The left hand of a toy robot glows when the toy dances. It does not grip or move at the wrist.

Origin: the centre of the opening in the arm's cuff, at the cuff's end face; z runs up the arm, sizes in mm.

1. The cuff closes round the hand in two halves that part at y = 0. Its floor is 1.6 thick, with an oval opening of 19.0 x 17.8. The room above the floor is 21 x 21.
2. A 3 mm lamp points down the axis, its tip at z 1.6. The hand must spread its light.
3. The toy's base passes below: stay within 30 of the cuff, and within 18 of the axis toward the body.
4. A child may pull on the hand with 90 N, and the toy falls from 850 mm.
5. 100,000 are needed a year.

Light and falls together point to clear polycarbonate, tinted blue; acrylic would crack sooner. The fist is injection moulded, parted at y = 0, with a side core drawn out through the wrist.

That core leaves a tapered cavity, open at the top and reaching 20 below the cuff's end, so the lamp shines down into the palm. Smooth clear walls would pass its beam on without spreading it. So the core has a fine matt finish, about Ra 1 micrometre, which its taper of 1.1 degrees still releases. The wall is about 1.2 at the wrist, but the fingers run on solid beneath the cavity, and up to 4 remains there. Four fingers and a thumb stand out from the palm, the longest finger ending 24 below the cuff.

A thick end on so thin a neck can sink, or hold voids that show in the clear plastic. A core that ended at z -18.5 would leave up to 5.5 beneath it, so it reaches z -20, with the rim of its end rounded by 2. It can't reach into the little finger beside it, which is still nearly 6 thick toward its front and back. So the gate belongs at that finger's tip, where it keeps the thickest plastic under pressure as it cools. The first mouldings must still be searched for voids there.

A neck of 18.8 x 17.6 fills the cuff's opening with 0.1 of play all round. Above the cuff's floor a flange 1.4 thick stands out 0.8, and the cuff's halves trap it, so no screw or glue shows through the clear plastic. Over a rim of about 57 mm, a 90 N pull shears the flange at 90/(57 x 1.4) = 1.1 MPa.

Polycarbonate cracks from sharp corners in a fall, so the neck's corners under the flange and at the palm are rounded by 0.25. A pull takes up the 0.1 of play under the flange, and a square edge of the cuff's opening would then bear on the round. So the arm's designer is asked for a chamfer of 0.3 on both edges of that opening, which leaves the flange 0.8 - 0.1 - 0.3 = 0.4 to bear on.

CAD program (CadQuery, mm):

```python
"""Fist left."""

import math
import cadquery as cq

WALL = 1.6
DRAFT = 0.7
WRIST = (9.4, 8.8)
PALM_ROWS = [(-0.5, -10.5, 10.6, 9.8), (5, -11.2, 10.8, 9.8), (11, -11.5, 10.6, 9.2), (16, -11.1, 10.2, 8.9), (21, -9.6, 9.2, 8.3)]
FINGERS, FINGER_W, FINGER_DEEP, KNUCKLE = [(-9.3, 22), (-4.5, 23.6), (0.3, 24), (5.1, 22.8)], 5.6, 11.2, 10     # x, reach below the cuff's end
THUMB = (8.9, 3.5, 20, 6.6, 8.4)        # x, top, length, width, half depth


def tan(degrees):
    return math.tan(math.radians(degrees))


def polar(r, degrees):
    return r * math.cos(math.radians(degrees)), r * math.sin(math.radians(degrees))


def ring(points):
    """A smooth closed wire through points."""
    edge = cq.Edge.makeSpline([cq.Vector(*p) for p in points], periodic=True, parameters=list(range(len(points) + 1)))
    return cq.Wire.assembleEdges([edge])


def oval_at(degrees, full):
    """The point of a unit oval which lies in a direction: full is 2 for a circle, more for a squarer one."""
    u, v = polar(1, degrees)
    r = (abs(u) ** full + abs(v) ** full) ** (-1 / full)
    return u * r, v * r


def limb(rows, full=2.4):
    """A loft down the arm through its rows."""
    points = [oval_at(a, full) for a in range(50, 410, 20)]
    return cq.Solid.makeLoft([ring([((x0 + x1) / 2 + (x1 - x0) / 2 * u, deep * v, -s) for u, v in points]) for s, x0, x1, deep in rows])


def wrist_ring(z, grow=0):
    return ring([((WRIST[0] + grow) * u, (WRIST[1] + grow) * v, z) for u, v in (oval_at(a, 2.4) for a in range(50, 410, 20))])


def wrist_block(z, height, grow=0):
    """The wrist's oval, drawn straight up from z."""
    return cq.Solid.extrudeLinear(wrist_ring(z, grow), [], cq.Vector(0, 0, height))


def fist_room():
    """The core's shape, with the rim of its end rounded. The core is matt, about Ra 1 micrometre, to spread the lamp's light."""
    room = cq.Solid.makeLoft([wrist_ring(5, -1.15), wrist_ring(-20, -1.63)], True)
    return cq.Workplane(obj=room).edges("<Z").fillet(2)


def lozenge(x, top, long, wide, deep, full, lean=0):
    """A finger or thumb, round at both ends."""
    rows = []
    for a in (-87, -70, -48, -24, 0, 24, 48, 70, 87):
        share, t = oval_at(a, full)
        share = max(share, 0.25)
        rows.append((top + long * (1 + t) / 2, x - lean * t - wide / 2 * share ** 0.5, x - lean * t + wide / 2 * share ** 0.5, deep * share))
    return limb(rows, full)


def flat_faced(solid, z0, z1):
    """A solid ended above and below by faces that have draft both ways from y = 0."""
    ridge = 15 * tan(DRAFT)
    band = (
        cq.Workplane("YZ")
        .polyline([(0, z0), (15, z0 + ridge), (15, z1 - ridge), (0, z1), (-15, z1 - ridge), (-15, z0 + ridge)])
        .close()
        .extrude(20, both=True)
    )
    return cq.Workplane(obj=solid).intersect(band)


def make_fist_left():
    fist = (
        flat_faced(limb(PALM_ROWS, 2.6), 0.5 - PALM_ROWS[-1][0], -0.1)
        .union(cq.Workplane(obj=wrist_block(-1, 3.4)))
        .union(flat_faced(wrist_block(1, 3, 0.8), WALL + 0.1, WALL + 1.5))     # flange inside the cuff
    )
    # the neck's corners under the flange and at the palm are rounded on one side of the parting plane, then mirrored
    fist = (
        fist.intersect(cq.Workplane("XY").box(40, 20, 40).translate((0, -10, -10)))
        .edges()
        .filter(lambda edge: abs(edge.positionAt(0.5).y + WRIST[1]) < 0.2)
        .fillet(0.25)
        .mirror("XZ", union=True)
    )
    fingers = [lozenge(x, KNUCKLE, long - KNUCKLE, FINGER_W, FINGER_DEEP, 3.2) for x, long in FINGERS]
    return (
        fist.union(cq.Workplane("XY").newObject(fingers))
        .union(cq.Workplane(obj=lozenge(*THUMB, 2.4, 0.8)))
        .cut(fist_room())
    )


result = make_fist_left()
```
